A small indoor robot runs on two rubber tracks, and this wheel, 80,000 a year, carries the undriven end of each. It turns at up to 78 rpm on a fixed 3 mm stainless axle and must bear 27 N standing still when somebody leans on the robot. Measured from the track's centre plane, the axle's shoulder stands 8.5 mm inboard and the side cover 13.8 mm outboard; the track is 29 mm wide, its inner face runs at 16.8 mm radius, and two rows of lugs reach in to 15 mm radius with a 3.4 mm groove between them at the centre, while a hull boss within 8 mm radius enters from inboard up to 9.5 mm from the centre.

The wheel runs on a bare steel axle, without grease or a separate bearing. Acetal slides well on stainless steel, and a moulding needs no further work.

The lugs roll on a plain tread of 15 mm radius. Nothing has to be driven here, so there are no pockets. A guide ring 2.8 mm wide stands up to 16.8 mm radius in the track's groove, with 0.3 mm to each side, and keeps the track on; its edges are bevelled so that the lugs find their way past it.

A 1.8 mm web at the centre plane joins tread and hub, which leaves the inboard side open for the hull's boss. The hub is 21.8 mm long and fills the space between shoulder and cover with 0.5 mm of end play. Its bore is 3.2 mm at the web and opens slightly both ways as draft, so the axle bears right under the track's load. The mould parts in the same plane.

CAD program (CadQuery, mm):

```python
"""Idler."""

import math
import cadquery as cq

WALL, DRAFT = 1.8, 0.6
AXLE_Z = 19
POD_Y = 44.5
TRACK_T = 2.2
LUG_H = 1.8
GUIDE_W = 2.8
WHEEL_R, WHEEL_HALF = AXLE_Z - TRACK_T, 13.5
PIN_D = 3
SHOULDER_T = 1
AXLE_BOSS_END = 35
HUB_D = 6.8
HUB_END = 58


def lean(height, angle=DRAFT):
    return abs(height) * math.tan(math.radians(angle))


def wheel_hub(web):
    """Half the section of a wheel's hub, drafted from its web, with a lead-in at each end of its running bore."""
    low, high, inner, outer = AXLE_BOSS_END + SHOULDER_T + 0.2 - POD_Y, HUB_END - POD_Y, PIN_D / 2 + 0.1, HUB_D / 2
    return cq.Workplane("XZ").polyline([
        (inner + 0.4, low), (outer - lean(web - low, 1), low), (outer, web), (outer - lean(high - web, 1), high), (inner + 0.45, high),
        (inner + lean(high, 0.55), high - 0.3), (inner, 0), (inner + lean(low, 0.55), low + 0.3),
    ]).close()


tread, guide = WHEEL_R - LUG_H, GUIDE_W / 2
half = [(PIN_D, WALL / 2), (tread - WALL, WALL / 2), (tread - WALL + lean(WHEEL_HALF, 0.8), WHEEL_HALF), (tread - lean(WHEEL_HALF, 0.8), WHEEL_HALF), (tread, guide), (WHEEL_R - 0.4, guide), (WHEEL_R, guide - 0.4)]
wheel = (
    cq.Workplane("XZ")
    .polyline(half[::-1] + [(r, -z) for r, z in half])
    .close()
    .revolve(360, (0, 0, 0), (0, 1, 0))
    .union(wheel_hub(0).revolve(360, (0, 0, 0), (0, 1, 0)))
)

result = wheel
```
